Two of these pipes link a chiller's submerged pump with the hoses to its rear ports, one for supply and one for return, each passing 8 l/min of water-glycol at -15 to 35 °C and at most 0.22 bar. Each is welded into a 1.5 mm stainless deck, whose underside is the datum and must stay flat against the pump casing, and into a 1.5 mm plate 79.5 mm above it. The port's axis runs backward 122 mm above the datum; a straight hose of 11.5 mm bore starts 50 mm behind the riser's axis, and the port's tail 89 mm behind it; the cover is 139 mm above the datum, and the motor, 70 mm across, has its axis 45 mm in front of the riser and 22.5 mm to the side; 4,000 pipes are needed a year.

One bend is enough: the pipe rises from the deck and turns back on the port's own axis, so the hose between them stays straight. It is bent from 12 x 1 mm stainless 304 tube, which welds to both plates and stands the coolant.

With a 10 mm bore, 8 l/min flows at 133 cm³/s / 0.785 cm² = 1.7 m/s, slow enough for a pump that makes only 0.22 bar. The outside is 0.5 mm larger than the hose's bore, so the hose grips before it is clamped.

The bend, 24 mm in radius, starts 17 mm above the upper plate, which leaves that weld on straight tube. The hose covers the last 18 mm, room for a clamp, and the pipe ends 21 mm short of the port's tail, so the hose can take up small errors in line. The lower end is flush with the deck's underside and does not hold the casing off.

CAD program (CadQuery, mm):

```python
"""Pump pipe."""

import cadquery as cq

SHEET = 1.5
SHELF = 185
PORT_Z = 354
TRAY_T = 2
FLOOR_FOAM = 9
TRAY_Z = SHELF + TRAY_T
TANK_Z = TRAY_Z + 2 * FLOOR_FOAM
PUMP_Z = TANK_Z + 6
CHAMBER_H, WEB, RETURN_H = 9, 2.5, 8
STAGE = CHAMBER_H + WEB + RETURN_H + SHEET
PIPE = (12, 1, 24)
REACH = 68

d, wall, radius = PIPE
rise = PORT_Z - (PUMP_Z + STAGE)

centre_line = (
    cq.Workplane("XZ")
    .moveTo(0, 0)
    .lineTo(0, rise - radius)
    .tangentArcPoint((radius, rise), relative=False)
    .lineTo(REACH, rise)
)

result = (
    cq.Workplane("XY")
    .circle(d / 2)
    .circle(d / 2 - wall)
    .sweep(centre_line)
)
```
